Between a gear motor and a floating coupling blade, this part passes on up to 0.5 N m at 100° a second, and its shaft is sealed where it leaves a housing. Heights are in mm above the motor's mounting face.

The motor's 6 mm shaft ends at 21; its upper 12 have a flat 2.5 from the axis. A plastic bush, 9.94 in bore, starts at 21.3 and needs 0.1 of play. An O-ring 7.5 x 1.5 seals at 26. The blade has a flange 8.6 across and 1.2 thick, with a tongue 2.94 wide and 2.4 deep under it. A lip at 32.4 keeps it in, and it must slide 0.7 each way. A 1 mm sheet flag for light barriers sits at 19 and must keep its angle to the blade. The motor's boss, 12 across, reaches up to 6 and screw heads up to 4.4, and the barriers leave a radius of 10 free. One per instrument, 2,000 a year.

Hub, seat and journal are concentric, so the part is turned, from stainless 304 because reagent can weep down to the seal.

It is 22 mm long and stands from 9 to 31, which leaves the blade's flange 0.2 mm under the lip. The hub is 14 mm across. Its 4 mm wall gives an M3 set screw eight threads, and the screw bears on the motor's flat.

The journal is 9.84 mm for the 0.1 mm of play. The seal's groove has a 7.6 mm root, so the cord is squeezed from 1.5 to 1.17 mm, by 22 %. It lies just above the end of the 6 mm bore, where the shaft is solid.

A 3 mm slot across the top guides the tongue. The flag's seat is 12 mm across with a milled flat 5.2 mm from the axis, parallel to the slot, so the flag fits at one angle only. It is welded on there.

CAD program (FreeCAD, mm):

```python
"""Valve driver. z = 0 is its foot, 9 above the motor's mounting face; DRIVER_Z and DRIVER_SEAL_Z count from the instrument's zero, 86 under that face."""

import FreeCAD as App
import Part
from FreeCAD import Vector

SEAL_DEPTH = 1.2
SEAL_W = 2
BUSH_PRESS, BUSH_PLAY = 0.06, 0.1  # the bush is pressed into its seat this tight, and its bore closes by as much, from 10 to 9.94; the play is what is left then
DRIVER_Z = 95
DRIVER_HUB = (14, 10)
DRIVER_D = 10
DRIVER_L = 22
DRIVER_SEAL_Z = 112
TONGUE = (3, 2.4)
FLAG_T = 1
FLAG_SEAT = 12
FLAG_FLAT = 5.2


def seal_groove(d, root, z):
    """The profile of an O-ring's groove round height z, in a face of diameter d."""
    return [(d, z - SEAL_W / 2), (root, z - SEAL_W / 2), (root, z + SEAL_W / 2), (d, z + SEAL_W / 2)]


DRIVER_JOURNAL = DRIVER_D - BUSH_PLAY - BUSH_PRESS
DRIVER_GROOVE = seal_groove(DRIVER_JOURNAL, DRIVER_D - 2 * SEAL_DEPTH, DRIVER_SEAL_Z - DRIVER_Z)
DRIVER = [(DRIVER_HUB[0] - 1, 0), (DRIVER_HUB[0], 0.5), DRIVER_HUB, (FLAG_SEAT, DRIVER_HUB[1]), (FLAG_SEAT, DRIVER_HUB[1] + FLAG_T), (DRIVER_JOURNAL, DRIVER_HUB[1] + FLAG_T), *DRIVER_GROOVE,
          (DRIVER_JOURNAL, DRIVER_L - 0.5), (DRIVER_JOURNAL - 1, DRIVER_L)]
DRIVER_BORE = [(6, 0), (6, 13), (5.8, 13), (5.8, 14), (0, 15.7)]


def pin(d, length, at, along):
    return Part.makeCylinder(d / 2, length, Vector(*at), Vector(*along))


def turned(outer, bore=0):
    """A turned blank; bore is a profile, or the diameter of a plain hole."""
    bore = bore if isinstance(bore, list) else [(bore, outer[0][1]), (bore, outer[-1][1])]
    if bore[-1][1] < outer[-1][1]:
        bore = bore + [(0, outer[-1][1])]
    points = [Vector(d / 2, 0, z) for d, z in outer + bore[::-1]]
    profile = Part.Face(Part.makePolygon(points + points[:1]))
    return profile.revolve(Vector(0, 0, 0), Vector(0, 0, 1), 360)


driver = turned(DRIVER, DRIVER_BORE)
# slot for the blade's tongue
driver = driver.cut(Part.makeBox(DRIVER_D, TONGUE[0], TONGUE[1] + 0.1,
                                 Vector(-DRIVER_D / 2, -TONGUE[0] / 2, DRIVER_L - TONGUE[1] - 0.1)))
driver = driver.cut(Part.makeBox(FLAG_SEAT, FLAG_SEAT, FLAG_T,
                                 Vector(-FLAG_SEAT / 2, FLAG_FLAT, DRIVER_HUB[1])))
driver = driver.cut(pin(3, DRIVER_D, (0, 0, DRIVER_HUB[1] / 2), (-1, 0, 0)))

result = driver.removeSplitter()
Part.show(result)
```
